- One of two legs of a triangular front wishbone; the vehicle is a 480 kg snow rover.
- Datum: middle of the wishbone's pivot axis, x along the axis, y toward the wheel.
- Inner end: welded to a pivot block's flat face at y = 15 mm, centred on x = 114.7 mm, 28 mm wide and 30 mm high.
- Outer end: welded to a ball joint block's flat face at y = 275.4 mm, centred on x = 19 mm. That face is 70 mm wide, 30 mm high, and shared with the mirrored leg. The ball joint's M16 hole runs through the block and opens in the middle of that face, at x = 0.
- Braking puts up to 2 kN along the leg, in pull or push, and 0.6 kN across its inner end, in the wishbone's plane.
- Coated after welding; meltwater must not stay inside.
- 8 a year.

Between the two faces the leg runs 277.4 mm at 20.2° to the y axis. Both faces are parallel, so both ends get the same 20.2° mitre and one saw setting does all cuts.

I choose 25 x 25 x 2.5 mm tube in S355. Strength leaves room: 0.6 kN x 277 mm on 1,430 mm³ is 116 MPa, and 2 kN on about 215 mm² adds 9, together about a third of the yield. The joints set the width. On a 30 mm high face, 25 mm leaves a 2.5 mm ledge above and below for the weld. The mitred end is 26.6 mm wide, inside the 28 mm face, and the two legs stay 11 mm apart on the ball joint block. That is too close for a through hole: the M16 hole between them is 16 mm wide, so each leg would overlap its mouth by 2.3 mm, and the weld there would run into the thread. I therefore ask the ball joint block's designer for a blind hole, 25 mm deep to the drill's tip from the ball joint's side, which leaves 5 mm of steel behind the legs. No leg is welded to a block that is bored through. A bottoming tap cuts nearly 17 mm of full thread in the blind hole, and the ball joint's shank, cut 14 mm shorter, still holds by 16 mm of it.

With both ends welded shut, the tube would trap gas and later water. A 4 mm hole through the upper and lower walls, 60 mm from the inner end, vents it. At rest the leg slopes down toward the wheel, so with this hole alone meltwater would stay in the 217 mm beyond it. A second 4 mm hole through the upper and lower walls, 15 mm from the outer end, drains the leg; in the middle of those walls it costs hardly any bending strength. Beyond its edge about 0.25 ml can stay, less than 2 mm deep, with room to freeze.

The part in build123d (millimetres):

```python
"""Front wishbone leg. Its origin is the middle of its inner end, at x = 114.7, y = 15 from the wishbone's datum; z runs along the leg to its outer end, and x points away from the other leg."""

from math import atan2, cos, degrees, hypot, radians, sin
from build123d import *

def about(half, centre=0):
    return centre - half, centre + half


CUT = Mode.SUBTRACT
TYRE_D = 635
AXLE_Z = TYRE_D / 2
BULKHEAD_X = 130
LOWER_PIVOT, UPPER_PIVOT = (115, 280), (150, 450)  # y, z
HUB_Y = {"front": 522, "rear": 478}
UPRIGHT_ZS = (-88, -48)
EYE = 30
EYE_LENGTH = 28
INNER_EYE_X = BULKHEAD_X - 1.3 - EYE_LENGTH / 2
UPRIGHT_W, UPRIGHT_EYE = 70, 85  # the rear upright's width at its pivots, and their height from the axle
OUTER_EYE_X = UPRIGHT_W / 2 + 1.3 + EYE_LENGTH / 2
LEG, LEG_WALL, VENT_D = 25, 2.5, 4
UPRIGHT_Y = {end: y + sum(UPRIGHT_ZS) / 2 for end, y in HUB_Y.items()}
BALL_Z = 225
ARMS = {  # inner and outer pivot, in y and z
    "front": (LOWER_PIVOT, (UPRIGHT_Y["front"], BALL_Z)),
    "lower": (LOWER_PIVOT, (UPRIGHT_Y["rear"], AXLE_Z - UPRIGHT_EYE)),
    "upper": (UPPER_PIVOT, (UPRIGHT_Y["rear"], AXLE_Z + UPRIGHT_EYE)),
}
ARM_LENGTH = {arm: (Vector(b) - Vector(a)).length for arm, (a, b) in ARMS.items()}
BALL_BLOCK_FROM = 38
LEG_ENDS = {arm: (Vector(INNER_EYE_X, EYE / 2), Vector(OUTER_EYE_X, length - EYE / 2)) for arm, length in ARM_LENGTH.items()}
LEG_ENDS["front"] = (Vector(INNER_EYE_X, EYE / 2), Vector(19, ARM_LENGTH["front"] - BALL_BLOCK_FROM - EYE))
LEG_SPLAY = {arm: degrees(atan2(a.X - b.X, b.Y - a.Y)) for arm, (a, b) in LEG_ENDS.items()}
LEG_LENGTH = {arm: (b - a).length for arm, (a, b) in LEG_ENDS.items()}


def outline(points, r=0, plane=Plane.XY):
    """A closed sketch. Its corners take the radius r, or their own third number."""
    with BuildSketch(plane) as sketch:
        Polygon(*[p[:2] for p in points], align=None)
        radii = [p[2] if len(p) > 2 else r for p in points]
        for radius in sorted(set(radii) - {0}):
            corners = [p for p, own in zip(points, radii) if own == radius]
            fillet([v for v in sketch.vertices() if any(hypot(v.X - p[0], v.Y - p[1]) < 1e-4 for p in corners)], radius)
    return sketch.sketch


def pad(points, zs, r=0, plane=Plane.XY, mode=Mode.ADD):
    extrude(outline(points, r, plane.offset(zs[0])), amount=zs[1] - zs[0], dir=plane.z_dir, mode=mode)


def oblong(us, vs):
    return [(us[0], vs[0]), (us[1], vs[0]), (us[1], vs[1]), (us[0], vs[1])]


def block(xs, ys, zs, r=0, mode=Mode.ADD):
    pad(oblong(xs, ys), zs, r, mode=mode)


def bosses(d, centres, zs, plane=Plane.XY, mode=Mode.ADD):
    with Locations(*[plane.location * Pos(u, v, (zs[0] + zs[1]) / 2) for u, v in centres]):
        Cylinder(d / 2, abs(zs[1] - zs[0]), mode=mode)


def side_bosses(d, centres, ys, mode=Mode.ADD):
    bosses(d, centres, (-ys[1], -ys[0]), Plane.XZ, mode)


def side_holes(d, centres, ys):
    side_bosses(d, centres, ys, CUT)


def box_tube(size, wall, zs):
    block(about(size / 2), about(size / 2), zs, wall + 1)
    block(about(size / 2 - wall), about(size / 2 - wall), zs, 1, CUT)


def mitres(length, start, end):
    """Saws a bar along z off at 0 and at its length; each cut rises toward +x by its angle."""
    for z, angle, keep in ((0, start, Keep.TOP), (length, end, Keep.BOTTOM)):
        split(bisect_by=Plane((0, 0, z), z_dir=(-sin(radians(angle)), 0, cos(radians(angle)))), keep=keep)


arm = "front"

with BuildPart() as leg:
    box_tube(LEG, LEG_WALL, (-LEG, LEG_LENGTH[arm] + LEG))
    mitres(LEG_LENGTH[arm], -LEG_SPLAY[arm], -LEG_SPLAY[arm])
    side_holes(VENT_D, [(0, 60), (0, LEG_LENGTH[arm] - 15)], about(LEG))  # a vent, and a drain at the low outer end

result = leg.part
```
